Suction alone must make this valve open and snap shut about six times a second, to drive a pool cleaner with the pulses of its hose water. From the end face of the chamber's nose (station 0), it is held in a bore 41.6 to 42 mm across and 15.8 mm long, including a 0.5 mm chamfer at its inner end; beyond that the chamber widens to 61 mm. The outlet fits a 28.5 mm pipe that starts at station 121 and has a groove 0.6 mm deep at station 127, and a ring of 33.4 mm bore clamps it from station 122 to 132. Suction in the chamber is 0.2 to 0.4 bar; the valve passes 1.2 l/s with 8 mm grit in chlorinated water at up to 35 °C. A season brings 19 million strokes, and 60,000 valves are needed yearly.

So many strokes rule out a hinge, so the whole valve is one silicone moulding with 2.2 mm walls that bends. Its round inlet flattens into two lips, 37 mm wide inside and about 4 mm apart at rest. Half-round folds of about 2 mm inside radius join them, so no crease is moulded in where cracks would start. The lips can swing to roughly 24 mm, ample for the grit. Seven ribs on each side stiffen the outlet, which leaves the movement to the lips.

At the inlet, a lip is squeezed 0.8 mm against the nose's end face, three sealing rings press on the bore, and a bead snaps behind its inner end. At the outlet, an inner bead fills the pipe's groove, and the clamping ring squeezes the collar by about 0.6 mm in radius.

Two cores meet in the throat, and the soft part is stripped off them.

The part in CadQuery (millimetres):

```python
"""Diaphragm. A pinch valve: suction in the chamber pulls its throat open, and the rushing water shuts it.

Stations in this program are heights z, with the end face of the chamber's nose at z = -2: each is 2 mm less than the brief's.
"""

import cadquery as cq

CHAMBER_NOSE = -2
INNER_R = 14.25
INNER_START = 119
INNER_GROOVE = 125
DIAPHRAGM = [(18, 20.4, 20.2), (35, 20.6, 15.5), (55, 20.9, 8.2), (72, 20.9, 4.3), (83, 20.9, 4.3), (97, 19.8, 9.2), (109, 17.7, 15.2), (117, 17.25, 16.9)]  # station, half width, half depth
DIAPHRAGM_WALL = 2.2
DIAPHRAGM_TOP = 133.5
DIAPHRAGM_RIBS = (7, 4.2, 1.8)  # count a side, pitch, thickness
LIPS_END = 88
SEALING_RINGS, LIP_SQUEEZE = (2, 6, 10), 0.8
RETAINER = (33.4, 38, 120, 10)  # bore, outside, station, length


def plug(profile):
    """A solid of revolution out to a profile of (radius, station)."""
    points = [(0, profile[0][1]), *profile, (0, profile[-1][1])]
    return cq.Workplane("XZ").polyline(points).close().revolve(360, (0, 0, 0), (0, 1, 0))


def throat(inset):
    """Two flat lips between two half-round folds, so that no crease is moulded in."""
    sections = [
        cq.Workplane("XY", origin=(0, 0, s)).slot2D(2 * (a - inset), 2 * (b - inset)).val()
        for s, a, b in DIAPHRAGM
    ]
    return cq.Workplane(obj=cq.Solid.makeLoft(sections))


def diaphragm_bore():
    (s0, r0, _), (s1, r1, _) = DIAPHRAGM[0], DIAPHRAGM[-1]
    r0, r, bead = r0 - DIAPHRAGM_WALL, INNER_R, INNER_GROOVE
    inlet = plug([(r0 + 1.5, CHAMBER_NOSE - 3), (r0 + 0.3, CHAMBER_NOSE), (r0 + 0.1, s0)])
    outlet = plug([(r - 1, s1), (r - 1, INNER_START), (r, INNER_START), (r, bead - 1.6), (r - 0.6, bead - 1), (r - 0.6, bead + 1), (r, bead + 1.6), (r, DIAPHRAGM_TOP)])
    return inlet.union(throat(DIAPHRAGM_WALL)).union(outlet)


def diaphragm_skin():
    (s0, r0, _), (s1, r1, _) = DIAPHRAGM[0], DIAPHRAGM[-1]
    rings = [p for s in SEALING_RINGS for p in ((r0, s - 1.2), (r0 + 1.2, s - 0.3), (r0 + 1.2, s + 0.3), (r0, s + 1.2))]
    count, pitch, thick = DIAPHRAGM_RIBS
    low, high = RETAINER[2], sum(RETAINER[2:])  # the groove that keeps the retaining ring
    inlet = plug([(22.8, CHAMBER_NOSE - 3), (23.4, CHAMBER_NOSE - 2), (23.4, CHAMBER_NOSE + LIP_SQUEEZE), (r0, CHAMBER_NOSE + LIP_SQUEEZE), *rings, (r0, 13.3), (21.9, 14), (21.9, 15), (r0 + 0.3, s0)])
    outlet = plug([(r1 + 1.2, s1), (r1 + 1.2, low), (r1, low), (r1, high), (r1 + 0.6, high + 0.3), (r1 + 0.6, high + 1.2), (r1 - 0.8, DIAPHRAGM_TOP)])
    ribs = (
        cq.Workplane("XY", origin=(0, 0, LIPS_END + 1))
        .rarray(pitch, 1, count, 1)
        .rect(thick, 40)
        .extrude(s1 - LIPS_END)
        .intersect(plug([(4, LIPS_END), (15.5, LIPS_END + 7), (r1 + 0.8, 102), (r1 + 0.8, s1 + 2)]))
    )
    return inlet.union(throat(0)).union(outlet).union(ribs)


result = diaphragm_skin().cut(diaphragm_bore())
```
